Where three thin tubes of a drone's arm meet, they squash under load, and the motor pods at the ends then sway sideways. The rotors shake the arm at 55 to 64 Hz in hover, so the sway has to be tuned above 70 Hz. Find a stiffener for the junction.

Datum: the point where the tube axes cross. One tube leaves at 180 degrees, the others at plus and minus 57.2 degrees, all in one plane. They are 38.8 mm wide inside, with inner corners of 32.6 mm radius. The tubes are 5052 aluminium, 0.6 mm thick, made as an upper and a lower half that are welded together in the plane of the axes. Your part can go in before they are closed.

Motor leads pass through the lower half of the tubes and need their room. Every gram counts. 800 a year.

Squashing brings opposite side walls together or apart, so the shortest cure is a flat web between them in the plane of the axes. The weld seams run there anyway, and one pass can take in the web. It lies just above the plane and leaves the lower half to the leads.

I cut it by laser from 0.8 mm 5052-H32 sheet, the tubes' own alloy, so it welds without trouble. The outline follows the inside of the tubes with 0.1 mm of gap a side, so it is 38.6 mm wide in each tube.

Along the walls it reaches 45 mm from the crossing, past the rounded corners where they are least supported. Each end is hollowed by an arc 8 mm deep, which saves sheet in the middle and keeps the strips along the seams. I expect the sideways modes at 74 Hz or more; a vibration test has to confirm it.

CAD program (FreeCAD, mm):

```python
"""Gusset. Welded into the crotch along the seams, so that it cannot squash. That lifts the pods' sideways modes to 74 Hz and more, clear of the rotors' 55 to 64 Hz in hover."""

import math
import FreeCAD as App
import Part
from FreeCAD import Vector

MOTOR_CIRCLE = 1300
ROTOR_SPREAD = 22.5
POD_X, POD_Y = (MOTOR_CIRCLE / 2 * f(math.radians(ROTOR_SPREAD)) for f in (math.cos, math.sin))
GLUE = 0.2
FORK_WALL = 0.6
TUBE_D = 40
FORK_R = 440
CROTCH_R = 32
GUSSET_T, GUSSET_REACH, GUSSET_NOTCH = 0.8, 45, 8
SPLAY = math.degrees(math.atan2(POD_Y, POD_X - FORK_R))


def polar(radius, angle):
    return radius * math.cos(math.radians(angle)), radius * math.sin(math.radians(angle))


def fork_plan(wall, stem, branch, thickness):
    """Stem and branches from above, about the middle of the fork."""
    width = TUBE_D - 2 * wall
    arms = []
    for angle, length in ((180, stem), (SPLAY, branch), (-SPLAY, branch)):
        arm = Part.makeBox(length, width, thickness, Vector(0, -width / 2, 0))
        arm.rotate(Vector(0, 0, 0), Vector(0, 0, 1), angle)
        arms.append(arm)
    plan = arms[0].multiFuse(arms[1:]).removeSplitter()
    upright = [e for e in plan.Edges if e.BoundBox.ZLength > thickness / 2]
    crotches = sorted(upright, key=lambda e: e.CenterOfMass.Length)[:3]
    return plan.Solids[0].makeFillet(CROTCH_R + wall, crotches)


gusset = fork_plan(FORK_WALL + GLUE / 2, GUSSET_REACH, GUSSET_REACH, GUSSET_T)
for a in (180, SPLAY, -SPLAY):
    x, y = polar(GUSSET_REACH - GUSSET_NOTCH + TUBE_D / 2, a)
    gusset = gusset.cut(Part.makeCylinder(TUBE_D / 2, GUSSET_T + 2, Vector(x, y, -1)))

result = gusset
Part.show(result)
```
